The lower half of a valve's limit switch box carries the electrical parts and guides a 10 mm shaft that turns 90°, with an O-ring at 13 mm and clips at 5.5 and 20.1 mm above the bracket it stands on. Measured from the shaft's axis and the bracket's top, four M6 bolts come from below on a 50 mm circle; two stacked switches, 27.8 x 15.9 mm, sit 10.5 mm left and 26 mm behind, from 18 mm up; a 60 x 14 mm terminal strip sits 33 mm in front, from 25 mm up; and a metal cover with a 2 mm O-ring cord closes the box at 30.5 mm with four M5 bolts, 36 mm to either side, 42 mm behind and 54 mm in front. It needs M20 x 1.5 cable entries left and right, IP65 at -20 to 80 °C and earthing for 230 V; 3,000 a year.

Posts, bosses and a curved wall in one piece suit die casting, and A380 also conducts, which 230 V inside calls for. An M4 post takes the earth wire. The joint face is milled and left bare, so the cover is earthed through it.

Most of the floor lies 10 mm above the bracket on four bosses. With the 3 mm floor they hold M6 threads 8 mm deep and still leave 2 mm closed, so no water enters there. At the front the floor drops to the bracket's level, because the cable entries, centred 15 mm up, need 28 mm bosses. Flat cheeks thicken the 3.5 mm wall to 7 mm or more for their threads. The strip's posts end at 25 mm, level with the top of the entries.

The cover's bolts stand in corner lugs outside the O-ring groove, so their holes need no seals. A hub 14 mm long guides the shaft, and its upper mouth is chamfered for the O-ring. Walls have 1.5 to 3° of draft, and so do the cheeks' outer faces: upright over their height of 29.5 mm, these would drag in the die. Their 1.5°, with 0.3 mm at the foot for the cutter, leaves each face 1.1 mm proud at the joint; it is then milled flat, 42 mm from the shaft's axis, when its entry is cut. The cutter also takes up to 0.5 mm off the lug beside it, which leaves 3.5 mm outside the M5 thread.

CAD program (build123d, mm):

```python
"""Box base."""

from math import cos, radians, sin, sqrt, tan
from build123d import *

PITCH = {3: 0.5, 4: 0.7, 5: 0.8, 6: 1, 8: 1.25}
TAP_DRILL = {3: 2.5, 4: 3.3, 5: 4.2, 6: 5, 8: 6.8}
FINE = 1.5
DRAFT = 1.5
CORE_DRAFT = 3
LEAD_IN = 0.5
GROOVE_W, GROOVE_H = 2.7, 1.5  # for a 2 mm cord in a face
F05 = 50
TAP_DEPTH = {3: 5.5, 4: 7.5, 5: 9, 6: 13.5, 8: 13}
BOX_Y, BOX_HALF, BOX_BULGE, BOX_CORNER, WALL, RIM_W, RIM_H = -6, (42, 55), (300, 200), 26, 3, 5.5, 5.5
BASE_H = 30.5
FLOOR_Z = 10
SUMP_Y = -28
LUG_R = 6.5
LUGS = [(x, BOX_Y + y) for x in (-36, 36) for y in (-48, 48)]
ENTRY_D, ENTRY_X, ENTRY_Y, ENTRY_Z, ENTRY_BOSS, ENTRY_DEPTH, ENTRY_BORE = 20, 42, -41, 15, 28, 12, 18  # M20 x 1.5
SEAL_INSET = 2.75
MOUNT_DEPTH = 8
ENTRY_SEAT_D = 24
ENTRY_SEAT = 1.1
SHAFT_D = 10
HUB_LOW = 6
HUB_TOP = 20
SWITCH_HOLES = [(-11.1, -5.15), (11.1, 5.15)]
SWITCH_AT = (-10.5, 26, 18)
STRIP_AT = (0, -33, 25)
STRIP_PITCH = 7.5
EARTH_AT = (-25, -6, 22)
SWITCH_POSTS = [(SWITCH_AT[0] + x, SWITCH_AT[1] + y, SWITCH_AT[2]) for x, y in SWITCH_HOLES]
STRIP_POSTS = [(s * 2 * STRIP_PITCH, *STRIP_AT[1:]) for s in (-1, 1)]
MIDDLE = (Align.CENTER, Align.CENTER)
DOWN = (*MIDDLE, Align.MAX)
CUT = Mode.SUBTRACT


def polar(r, angle):
    return r * cos(radians(angle)), r * sin(radians(angle))


def leg(hypotenuse, side):
    return sqrt(hypotenuse ** 2 - side ** 2)


def bolt_circle(d):
    return [polar(d / 2, 45 + 90 * k) for k in range(4)]


def contour(points):
    """A face through points; a third number is the radius of the arc that ends there, clockwise if positive."""
    with BuildSketch(mode=Mode.PRIVATE) as face:
        with BuildLine():
            for a, b in zip(points, points[1:] + points[:1]):
                RadiusArc(a[:2], b[:2], b[2]) if len(b) > 2 else Line(a[:2], b)
        make_face()
    return face.face() if face.face().normal_at().Z > 0 else -face.face()


def spun(profile):
    """Revolves a contour of (radius, height) points."""
    return Solid.revolve(Plane.XZ * contour(profile), 360, Axis.Z)


def turned(profile, mode=Mode.ADD, at=Location()):
    add(at * spun(profile), mode=mode)


def tapped(places, d, depth=None):
    """Blind threads, drilled three pitches deeper."""
    depth = depth or TAP_DEPTH[d]
    with Locations(*places):
        Cylinder(d / 2, depth, align=DOWN, mode=CUT)
        Cylinder(TAP_DRILL[d] / 2, depth + 3 * PITCH[d], align=DOWN, mode=CUT)


def boss(x, y, root, tip, r, blend=0.0):
    """A drafted boss with radius r at its tip, blended into the wall at its root."""
    way, foot = 1 if tip > root else -1, r + abs(tip - root) * tan(radians(2))
    skirt = [(foot + blend, root), (foot, root + way * blend, 1.1 * way * blend)] if blend else [(foot, root)]
    turned([(0, root), *skirt, (r, tip), (0, tip)], at=Pos(x, y))


def lead_in(places, d):
    """Chamfers the mouths of bores that seals pass."""
    with Locations(*places):
        Cone(d / 2 - LEAD_IN, d / 2 + LEAD_IN, 2 * LEAD_IN, align=DOWN, mode=CUT)


def cored(places, d, depth):
    """Tapered leads for a drill."""
    with Locations(*places):
        Cone(d / 2 - depth * tan(radians(2)), d / 2, depth, align=DOWN, mode=CUT)


def barrel(inset, corner=BOX_CORNER):
    """The box in plan: four bulging sides and four round corners."""
    (w, l), (a, b) = BOX_HALF, BOX_BULGE
    side, end = Vector(w - a, 0), Vector(0, l - b)
    way, span = (end - side).normalized(), (end - side).length
    along = ((a - corner) ** 2 - (b - corner) ** 2 + span ** 2) / (2 * span)
    centre = side + way * along + Vector(-way.Y, way.X) * leg(a - corner, along)
    p, q = (centre + (centre - c).normalized() * (corner - inset) for c in (side, end))
    half = [(p.X, p.Y, a), (q.X, q.Y, corner), (-q.X, q.Y, b), (-p.X, p.Y, corner)]
    return [(s * x, BOX_Y + s * y, inset - r) for s in (1, -1) for x, y, r in half]


def tub(inset, lift, edge):
    """The base's skin, or its room: shallow under the switches, with a sump at the cable entries."""
    with BuildPart() as p:
        for floor in (0, FLOOR_Z):
            with BuildPart() as level:
                extrude(Pos(0, 0, BASE_H) * -contour(barrel(inset)), BASE_H - floor - lift, taper=CORE_DRAFT)
                if floor == 0:
                    split(bisect_by=Plane((0, SUMP_Y - lift, 0), z_dir=(0, -1, 0.1)))
                fillet(level.edges().group_by(Axis.Z)[0].filter_by(GeomType.LINE, reverse=True), edge)
    return p.part


def base_casting(stock=0.0):
    with BuildPart() as p:
        add(tub(RIM_W - WALL - 0.5, 0, 7))
        extrude(Pos(0, 0, BASE_H) * -contour(barrel(0, 8)), RIM_H, taper=DRAFT)
        for x, y in LUGS:
            with BuildSketch(Plane((x, y, BASE_H), x_dir=(x, y - BOX_Y, 0), z_dir=(0, 0, -1))):
                with Locations((-4, 0)):
                    SlotCenterToCenter(8, 2 * LUG_R)
            extrude(amount=BASE_H - FLOOR_Z - 0.5, taper=DRAFT)
        for s in (-1, 1):
            r = ENTRY_BOSS / 2
            cheek = contour([(ENTRY_Y - r - 0.5, BASE_H), (ENTRY_Y - r, ENTRY_Z), (ENTRY_Y, ENTRY_Z - r, -r - 0.5),
                             (ENTRY_Y + r, ENTRY_Z, -r - 0.5), (ENTRY_Y + r + 0.5, BASE_H)])
            with BuildPart():
                extrude(Plane.YZ.offset(s * (ENTRY_X + 2)) * cheek, -s * (ENTRY_BORE + 2))
                # drafts the outer face, and leaves 0.3 mm or more to mill off
                split(bisect_by=Plane((s * (ENTRY_X + 0.3), 0, ENTRY_Z - r), z_dir=(-s, 0, tan(radians(DRAFT)))))
        for x, y in bolt_circle(F05):
            boss(x, y, FLOOR_Z, 0, 5.5, 1)
        add(tub(RIM_W, WALL, 4), mode=CUT)
        boss(0, 0, FLOOR_Z, HUB_LOW, 8.5, 1)
        boss(0, 0, FLOOR_Z + WALL, HUB_TOP, 8.5, 1)
        for x, y, z in SWITCH_POSTS + [EARTH_AT]:
            boss(x, y, FLOOR_Z + WALL, z, 4, 1)
        for x, y, z in STRIP_POSTS:
            boss(x, y, WALL, z, 3, 1)
        cored([(x, y, BASE_H) for x, y in LUGS], 4, 14)
        cored(BASE_MOUNTS, 4.7, MOUNT_DEPTH + 2.5)
        cored([(0, 0, HUB_TOP)], SHAFT_D - 1, HUB_TOP - HUB_LOW - 2)
        with BuildSketch(Plane.XY.offset(BASE_H)):
            add(contour(barrel(SEAL_INSET - GROOVE_W / 2)))
            add(contour(barrel(SEAL_INSET + GROOVE_W / 2)), mode=CUT)
        extrude(amount=-GROOVE_H, mode=CUT)
        if stock:
            extrude(p.faces().group_by(Axis.Z)[-1], stock)
    return p.part


ENTRIES = [Plane((s * ENTRY_X, ENTRY_Y, ENTRY_Z), z_dir=(s, 0, 0)).location for s in (1, -1)]
BASE_TAPS = [([(x, y, BASE_H) for x, y in LUGS], 5, 8), (STRIP_POSTS, 3, 7), (SWITCH_POSTS, 3, 5.2), ([EARTH_AT], 4, TAP_DEPTH[4])]
BASE_MOUNTS = [Rot(180, 0, 0) * Pos(at) for at in bolt_circle(F05)]

with BuildPart() as p:
    add(base_casting())
    Hole(SHAFT_D / 2)
    lead_in([(0, 0, HUB_TOP)], SHAFT_D)
    for places, d, depth in BASE_TAPS:
        tapped(places, d, depth)
    tapped(BASE_MOUNTS, 6, MOUNT_DEPTH)
    with Locations(*ENTRIES):
        Box(ENTRY_BOSS + 4, ENTRY_BOSS + 4, 2, align=(*MIDDLE, Align.MIN), mode=CUT)  # mills the cheek flat
        CounterBoreHole((ENTRY_D - FINE) / 2, ENTRY_D / 2, ENTRY_DEPTH, ENTRY_BORE)
        Hole(ENTRY_SEAT_D / 2, ENTRY_SEAT)

result = p.part
```
